Fine dust must pass through a robot vacuum's filter, never round it. The leak paths are between filter and frame, and between frame and bin.

Datum: the centre of the frame's open face.

- Frame: 124 x 54.6 mm outside, corner radius 5, rim 1.8 mm wide.
- Filter: 120 x 50.6 mm, flush with the rim.
- Bin wall: flat, parallel to that face and 2.26 mm from it when the frame is home. Its air window spans x ±55 and about ±20 in height.
- The frame slides in from above on a slight taper. With the frame against its guides, the gap shrinks evenly from about 3.4 mm at entry to 2.26 mm at home, over 55 mm of travel.
- At least 114 x 45 mm of the filter stays open.
- Pressure across it: up to 2,700 Pa.
- The bin's plastic guides should bear no more than about 40 N from it.
- Yearly need: 100,000.

One ring can close both leaks if it covers the rim and the filter's edge together. It is 4 mm wide: 1.8 on the rim, 0.2 over the joint and 2 on the filter. The opening left is 116 x 46.6 mm.

Soft closed-cell foam lets no air through its body. At 3 mm thick it is squeezed by 0.74 mm in the 2.26 mm gap, a quarter of its height. It meets the wall some 35 mm before the frame is home, and rubs along it from there. At that squeeze the chosen grade presses with 20 kPa, some seven times the suction.

The ring's area is about 1,345 mm², so it pushes on the guides with 27 N.

It is cut flat from sheet on a steel-rule die and glued to the frame, so it comes out with the filter.

The part in FreeCAD (millimetres):

```python
"""Filter seal. Lies over the rim of the frame and the edge of the filter, so that no air passes either by."""

import FreeCAD as App
import Part
from FreeCAD import Vector

FRAME_HALF = 62
FRAME_Z0 = 28.8
FRAME_Z1 = 83.4
FILTER_SEAL_W = 4
FILTER_SEAL_T = 3


def rounded_box(x0, x1, y0, y1, z0, z1, radius):
    """A box with its four upright edges rounded."""
    box = Part.makeBox(x1 - x0, y1 - y0, z1 - z0, Vector(x0, y0, z0))
    upright = [e for e in box.Edges if e.BoundBox.ZLength > (z1 - z0) / 2]
    return box.makeFillet(radius, upright)


FRAME_HIGH = (FRAME_Z1 - FRAME_Z0) / 2


def frame_plan(inset=0):
    """The outline of the frame, drawn in by inset, as thick as the seal."""
    x = FRAME_HALF - inset
    y = FRAME_HIGH - inset
    return rounded_box(-x, x, -y, y, 0, FILTER_SEAL_T, 5 - inset)


seal = frame_plan().cut(frame_plan(FILTER_SEAL_W))

result = seal
Part.show(result)
```
